A drone is switched on by a button in its roof, which works a small switch on the circuit board below. Heights are in mm above that board, on the switch's axis.

- Switch: plunger Ø3.5, top at 5.0, travel 0.25; its 6 × 6 body ends at 3.5.
- Return spring: outside Ø4.6, bore 3.8, stands on the switch's body and is 7.8 long when fitted, pressing with 2 N.
- Roof: hole Ø11.8; the collar round it has its underside at 10.4. The finger dish starts at 11.8 and meets the roof at 13.3.
- The stack of roof, frame, board and switch may vary by 0.5; the switch must never be held down.
- The button must not fall out or stand above the roof.
- Outdoor use, 0 to 40 °C; 60,000 a year.

The button has to be trapped, sprung and short of the switch at rest. One round moulding in PC-ABS does all three, with the cavity forming the face and the core the stem.

The body is 11.4 mm across, 0.2 mm clear all round in the hole. A flange of 13.6 mm, 1 mm thick, catches under the collar at 10.4 mm. The spring presses on the underside of the crown at 11.3 mm, which is 3.5 + 7.8.

A tapered stem, 3.4 mm at its root, runs down inside the spring and keeps it central. It ends at 5.5 mm, so 0.5 mm of free play takes up the tolerances before the plunger moves its 0.25 mm. Total travel is 0.75 mm.

The face is slightly domed and peaks at 12.7 mm, inside the dish and under the roof line, so a bag does not press it easily.

The part in CadQuery (millimetres):

```python
"""Power button. z is counted from the ground under the standing drone; the board's top, from which the brief counts, is at z = 55.2."""

import cadquery as cq

BUTTON_D = 11.4
BUTTON_Z = 67.9
COLLAR_Z = 65.6
CROWN_Z = 66.5
BUTTON_PLAY = 0.5
FLIGHT_BOARD = (17.4, -39, 6, 54.2)
FLIGHT_T = 1.0
SWITCH_H = 5

r, stem = BUTTON_D / 2, FLIGHT_BOARD[3] + FLIGHT_T + SWITCH_H + BUTTON_PLAY
dome_r = ((r - 0.05) ** 2 + 0.5**2) / (2 * 0.5)  # level at the axis, 0.5 lower at the rim

result = (
    cq.Workplane("XZ")
    .moveTo(0, BUTTON_Z)
    .radiusArc((r - 0.05, BUTTON_Z - 0.5), dome_r)
    .lineTo(r, COLLAR_Z)
    .lineTo(r + 1.1, COLLAR_Z)
    .lineTo(r + 1.1, COLLAR_Z - 1)
    .lineTo(r - 1.1, COLLAR_Z - 1)
    .lineTo(r - 1.2, CROWN_Z)
    .lineTo(1.7, CROWN_Z)
    .lineTo(1.25, stem)
    .lineTo(0, stem)
    .close()
    .revolve(360, (0, 0, 0), (0, 1, 0))
)
```
